I need the front wall of a drone's battery box. The battery slides in from the rear until it meets foam pads on this wall.

Take the top of the box floor, on the centreline, as datum. An aluminium angle stands at each front corner, 72 mm high. Its front leg covers x = 65.5 to 85.5 mm on either side and has M2.5 threads at x = ±70, 5 and 67 mm above the floor. The wall lies against the front of these legs, and the floor extends 1.5 mm forward of them. Two 40 mm square pads sit at x = ±40, 40 mm up.

If the aircraft tips onto its nose, the whole battery leans here: 38 N. The wall is exposed to rain, and every gram counts. Quantity is 200 a year.

A flat panel screwed to the corner angles is enough. It measures 156 × 72.5 × 1.5 mm, which overlaps each angle by 12.5 mm and fills the floor's 1.5 mm ledge.

With the battery on its nose, each pad pushes with 19 N, 30 mm from the nearest screws. That makes 0.57 N·m on a section modulus of 27 mm³, or 21 MPa. Phenolic laminate takes several times that in bending. It also stands rain and weighs about 24 g here, where aluminium of the same size would weigh 45 g.

The panel is routed and drilled in one set-up, with 1 mm corner radii. Four 2.9 mm holes at x = ±70, 5 and 67 mm up, give the M2.5 screws room for small errors in the angles.

The model, in build123d:

```python
"""Box front. y runs up from the floor."""

from build123d import *

M25_CLEAR = 2.9
BOX_W = 174
BOX_H = 74
PANEL_T = 1.5
BOX_INSIDE_X = BOX_W / 2 - PANEL_T
BOX_FRONT_W = 156  # the corner angles show beside the front panel
CORNER_HOLE = 15.5
CORNER_ZS = (5, 67)
CUT = Mode.SUBTRACT


def pins(points, d, start, end, mode=Mode.ADD, plane=Plane.XY):
    """Cylinders at points of a plane, from start to end along its normal."""
    with BuildSketch(plane.offset(start)) as sketch:
        with Locations(*points):
            Circle(d / 2)
    extrude(sketch.sketch, end - start, dir=plane.z_dir, mode=mode)


def holes(points, d, start, end, plane=Plane.XY):
    pins(points, d, start, end, CUT, plane)


def pad(points, size, radius, start, end, mode=Mode.ADD, plane=Plane.XY):
    """Rounded rectangles at points of a plane, from start to end along its normal."""
    with BuildSketch(plane.offset(start)) as sketch:
        with Locations(*points):
            RectangleRounded(*size, radius) if radius else Rectangle(*size)
    extrude(sketch.sketch, end - start, dir=plane.z_dir, mode=mode)


FRONT_HOLES = [(side * (BOX_INSIDE_X - CORNER_HOLE), z) for side in (-1, 1) for z in CORNER_ZS]

with BuildPart() as panel:
    pad([(0, (BOX_H - PANEL_T) / 2)], (BOX_FRONT_W, BOX_H - PANEL_T), 1, 0, PANEL_T)
    holes(FRONT_HOLES, M25_CLEAR, 0, PANEL_T)

result = panel.part
```
